Please design the upper of two plates that hold a drone's four arms, 3,000 a year. Origin at the body's centre; arms at 45, 135, 225 and 315 degrees; r runs along an arm, y beside it.

- Each arm's socket ends at r = 150. It offers M4 threads at r = 97 and 129, y = ±31, and a 4 mm dowel at r = 113, y = -31, standing 2 mm proud, the last 0.4 mm chamfered.
- A 3 mm key must reach clamp screws at r = 103 and 137, y = ±22.5. A 7 mm screw head at r = 120 stands 3 mm above the sockets.
- M3 pillars stand at (±30, ±96) and (±102, ±24).
- An equipment deck, 172 mm across flats, lies on top and is screwed down round its edge.
- Power plugs below reach r = 70 and must be accessible from above.
- Rubber collars start at r = 153.9. The cover leaves x = ±118 at the waist and ±133 at the arms.

Each arm pushes 1.8 kN in the plate's plane.

The load lies in the plane, so a flat sheet does the work: 2 mm 6061-T6, laser-cut and anodised. If the dowel took an arm's whole 1.8 kN, it would bear on 4 x 1.6 mm with 281 MPa, below the alloy's bearing yield of about 380 MPa.

The plate is a ring. Its octagonal well is 144 mm across flats, so it clears the plugs' ends at r = 70 by 2 mm. Over the arms the outline runs out to r = 152.7, which reaches past the sockets' ends and stops short of the collars. At the waist it draws in to x = ±112.

Dowel holes are drilled to 4.1 mm, closer than the 4.5 mm screw holes, so the dowels take the shear first. Separate holes of the same 4.5 mm let the key through to the clamp screws, and an 8 mm hole clears each standing head. Eight 4.2 mm holes on a 79 mm radius take self-clinching M3 nuts for the deck, because 2 mm of sheet is thin for a thread.

The part in CadQuery (millimetres):

```python
"""Top plate."""

import math
import cadquery as cq

ARM_ANGLES = (45, 135, 225, 315)
CLEAR_M3 = 3.4
CLEAR_M4 = 4.5
PLATE = 2
CHEEK_Y = 31
SCREW_R_IN = 97
SCREW_R_OUT = 129
TOP_DOWEL = ((SCREW_R_IN + SCREW_R_OUT) / 2, -CHEEK_Y)
DOWEL_HOLE = 4.1
PINCH_R = (103, 137)
PINCH_Y = 22.5
CROSS_R = 120
CROSS_HEAD_HOLE = 8
TOP_QUARTER = [(112, 40), (130, 86), (86, 130), (50, 110)]
PLATE_CORNER = 6
WELL_APOTHEM, DECK_APOTHEM = 72, 86
CLINCH_HOLE = 4.2
END_SPACERS = [(x, y) for y in (-96, 96) for x in (-30, 30)]
SIDE_SPACERS = [(x, y) for y in (-24, 24) for x in (-102, 102)]


def rounded_polygon(points, radius):
    return cq.Workplane("XY").polyline(points).close().extrude(PLATE).edges("|Z").fillet(radius)


def polar(points):
    """Points of the first arm's frame, at all four arms."""
    return [(r * math.cos(a) - y * math.sin(a), r * math.sin(a) + y * math.cos(a))
            for a in map(math.radians, ARM_ANGLES) for r, y in points]


TOP_SCREWS = [(r, y) for r in (SCREW_R_IN, SCREW_R_OUT) for y in (-CHEEK_Y, CHEEK_Y)]
PINCH_SCREWS = [(r, y) for r in PINCH_R for y in (-PINCH_Y, PINCH_Y)]
SPACERS = SIDE_SPACERS + END_SPACERS


def four_quarters(quarter):
    right = [(x, -y) for x, y in quarter[::-1]] + quarter
    return right + [(-x, y) for x, y in right[::-1]]


TOP_OUTLINE = four_quarters(TOP_QUARTER)
TOP_DOWELS = polar([TOP_DOWEL])
DECK_SCREW_R = (WELL_APOTHEM + DECK_APOTHEM) / 2
DECK_SCREWS = [(DECK_SCREW_R * math.cos(math.radians(45 * k)), DECK_SCREW_R * math.sin(math.radians(45 * k))) for k in range(8)]  # one in each side of the rim
TOP_HOLES = {CLEAR_M3: SPACERS, CLEAR_M4: polar(TOP_SCREWS + PINCH_SCREWS), CROSS_HEAD_HOLE: polar([(CROSS_R, 0)])}
TOP_DRILLED = {DOWEL_HOLE: TOP_DOWELS, CLINCH_HOLE: DECK_SCREWS}


def octagon(apothem):
    r = apothem / math.cos(math.pi / 8)
    return [(r * math.cos(math.radians(22.5 + 45 * k)), r * math.sin(math.radians(22.5 + 45 * k))) for k in range(8)]


def drill_through(plate, holes):
    for d, spots in holes.items():
        plate = plate.cut(cq.Workplane("XY").pushPoints(spots).circle(d / 2).extrude(PLATE))
    return plate


plate = rounded_polygon(TOP_OUTLINE, PLATE_CORNER).cut(rounded_polygon(octagon(WELL_APOTHEM), PLATE_CORNER))

result = drill_through(plate, TOP_HOLES | TOP_DRILLED)
```
